We need the food cup of a self-levelling toddler's bowl, 200,000 a year. It hangs in a band of 44.5 mm inside radius on two opposite inward pins and must turn right round on them; measured from the centre of the band along the pin axis, each pin is 4 mm in diameter with a 6 mm head lying between 41.3 and 42.5 mm, slightly domed at the tip. The cup must hold at least 150 ml, settle within 5 degrees of level when empty at a friction coefficient of 0.3, carry a 50 N push on its floor, and come off the pins by hand for washing at 70 °C, with no loose piece that a child could swallow.

Gravity must level the cup, so most of it hangs below the pins. The inside is 40 mm in radius and 39 mm deep below the axis, with 6.5 mm of wall above, and holds 165 ml.

It is injection moulded in polypropylene, which stands the washing and the snap. The wall is 2 mm and the floor 3 mm, as built-in ballast. That puts the centre of mass about 19 mm down, and the cup sticks at sin⁻¹(0.3 × 2 / 19) = 1.8 degrees.

Two bosses reach 44 mm radius, 0.5 mm short of the band. Each holds a blind pocket, open downward, so the push bears on its closed roof. The bore is 4.3 mm, and two jaws narrow the way in to 3.4 mm to snap under the pin. The lip starts at 42.8 mm, behind the head. A low pip inside thickens the 1 mm wall behind each pocket to 1.3 mm.

CAD program (FreeCAD, mm):

```python
"""Cup."""

import FreeCAD as App
import Part
from FreeCAD import Vector
from math import pi, radians, sqrt, tan

WALL = 2
DRAFT = 1
SLOPE = tan(radians(DRAFT))
RIM_ROUND = 0.7
CUP_R, CUP_RIM_Z = 42, 6.5
CUP_DEPTH, CUP_FLAT_R = 42, 1.5  # below the pivots, with a small flat for the gate
CUP_FLOOR = 3  # thicker than the wall, as ballast
PIP_D, PIP_H = 4.5, 0.3  # inside the wall, behind each pivot
GIMBAL_R = 44.5
PIN_D = 4
HEAD_D, HEAD_ROUND = 6, 0.3
SEAT_D, POCKET_D = PIN_D + 0.3, HEAD_D + 0.5
END_FLOAT = 0.3  # at each tip
CUP_TIP, CUP_HEAD, CUP_DOME = 41.3, 1.2, 0.3  # inward pins: radius of the tip, length of the head and of its dome
CUP_LIP = CUP_TIP + CUP_HEAD + END_FLOAT
SOCKET_D, SOCKET_TAPER, SOCKET_ROUND = 10.5, 15, 0.5  # the bosses of the cup's blind sockets
SOCKET_R = GIMBAL_R - 0.5  # the sphere that they stand out to
BARB, LEAD_IN = 0.45, 20  # on both jaws of a socket, which snap under the pin

ORIGIN = Vector(0, 0, 0)
X, Y, Z = Vector(1, 0, 0), Vector(0, 1, 0), Vector(0, 0, 1)


def cup_body(wall=0, floor=0):
    """The cup as a solid; with wall and floor, the room in it. Above the pivots the wall thins by its draft."""
    r, depth = CUP_R - wall, CUP_DEPTH - floor
    rim_r = r + CUP_RIM_Z * (SLOPE if wall else -SLOPE)
    bottom, side = Vector(CUP_FLAT_R, 0, -depth), Vector(r, 0, 0)
    bowl = Part.Ellipse(bottom, side, Vector(CUP_FLAT_R, 0, 0)).toShape(0, pi / 2)
    lines = Part.makePolygon(
        [side, Vector(rim_r, 0, CUP_RIM_Z), Vector(0, 0, CUP_RIM_Z), Vector(0, 0, -depth), bottom]
    )
    return Part.Face(Part.Wire([bowl] + lines.Edges)).revolve(ORIGIN, Z, 360)


def pin_section(root_x, head_x, tip_x, dome, neck_d, head_d, nose):
    """Half the section of an inward pin on x with a domed head; with larger sizes and a blunter nose, of its seat."""
    root, tip = Vector(root_x, 0, 0), Vector(tip_x, 0, 0)
    rim = Vector(tip_x + dome, head_d / 2, 0)
    round_start = Vector(head_x, head_d / 2 - HEAD_ROUND, 0)
    round_end = Vector(head_x - HEAD_ROUND, head_d / 2, 0)
    round_mid = Vector(round_end.x, round_start.y, 0) + Vector(1, 1, 0) * (HEAD_ROUND / sqrt(2))
    neck = Part.makePolygon(
        [root, Vector(root_x, neck_d / 2, 0), Vector(head_x, neck_d / 2, 0), round_start]
    )
    front = Part.BezierCurve()
    front.setPoles([rim, Vector(tip_x, nose, 0), tip])
    edges = neck.Edges + [
        Part.Arc(round_start, round_mid, round_end).toShape(),
        Part.makeLine(round_end, rim),
        front.toShape(),
        Part.makeLine(tip, root),
    ]
    return Part.Face(Part.Wire(edges))


def seats(root_x, lip_x, floor_x, dome, neck_d, depth):
    """Two opposite seats on x for headed pins, round above the axis and open downward."""
    section = pin_section(root_x, lip_x, floor_x, dome, neck_d, POCKET_D, POCKET_D / 4)
    roof = section.revolve(ORIGIN, X, 180)
    opening = section.extrude(Vector(0, 0, -depth))
    seat = roof.multiFuse([opening, opening.mirror(ORIGIN, Y)]).removeSplitter()
    return seat.fuse(seat.mirror(ORIGIN, X))


def pockets():
    """The room for the pins' heads in the cup's sockets. It opens downward, so food and a push load only its closed roof."""
    return seats(SOCKET_R, CUP_LIP, CUP_TIP - END_FLOAT, CUP_DOME, PIN_D / 2, SOCKET_D).rotated(
        ORIGIN, Z, 90
    )


def keyhole(reach=GIMBAL_R):
    """The way through the lip of the cup's socket on +y: bearing, barbs and lead-in."""
    throat = SEAT_D - 2 * BARB
    throat_z = -sqrt(SEAT_D**2 - throat**2) / 2
    mouth = throat + SOCKET_D * tan(radians(LEAD_IN))
    right = Vector(throat / 2, CUP_LIP, throat_z)
    left = Vector(-throat / 2, CUP_LIP, throat_z)
    bearing = Part.Arc(right, Vector(0, CUP_LIP, SEAT_D / 2), left).toShape()
    jaws = Part.makePolygon(
        [
            left,
            Vector(-mouth / 2, CUP_LIP, throat_z - SOCKET_D / 2),
            Vector(mouth / 2, CUP_LIP, throat_z - SOCKET_D / 2),
            right,
        ]
    )
    return Part.Face(Part.Wire([bearing] + jaws.Edges)).extrude(Vector(0, reach - CUP_LIP, 0))


def cup_outside():
    """The solid cup with the bosses of its two sockets."""
    height = 2 * WALL
    boss = Part.makeCone(
        SOCKET_D / 2,
        SOCKET_D / 2 - height * tan(radians(SOCKET_TAPER)),
        height,
        Vector(0, -(CUP_R - WALL / 2), 0),
        Vector(0, -1, 0),
    ).common(Part.makeSphere(SOCKET_R))
    outer_edge = min(boss.Edges, key=lambda e: e.CenterOfMass.y)
    boss = boss.makeFillet(SOCKET_ROUND, [outer_edge])
    return cup_body().multiFuse([boss, boss.mirror(ORIGIN, Y)])


def cup_room():
    """The room in the cup, with the pip behind each socket."""
    ball = (PIP_D**2 / 4 + PIP_H**2) / (2 * PIP_H)
    ball_y = CUP_R - WALL - PIP_H + ball
    pips = [Part.makeSphere(ball, Vector(0, y, 0)) for y in (ball_y, -ball_y)]
    return cup_body(WALL, CUP_FLOOR).cut(pips)


cup = cup_outside().cut(cup_room())
rim_edges = [e for e in cup.Edges if e.CenterOfMass.z > CUP_RIM_Z - 0.01]
cup = cup.makeFillet(RIM_ROUND, rim_edges)
cup = cup.cut(pockets())
cup = cup.cut(keyhole())
cup = cup.cut(keyhole().rotated(ORIGIN, Z, 180))

result = cup
Part.show(result)
```
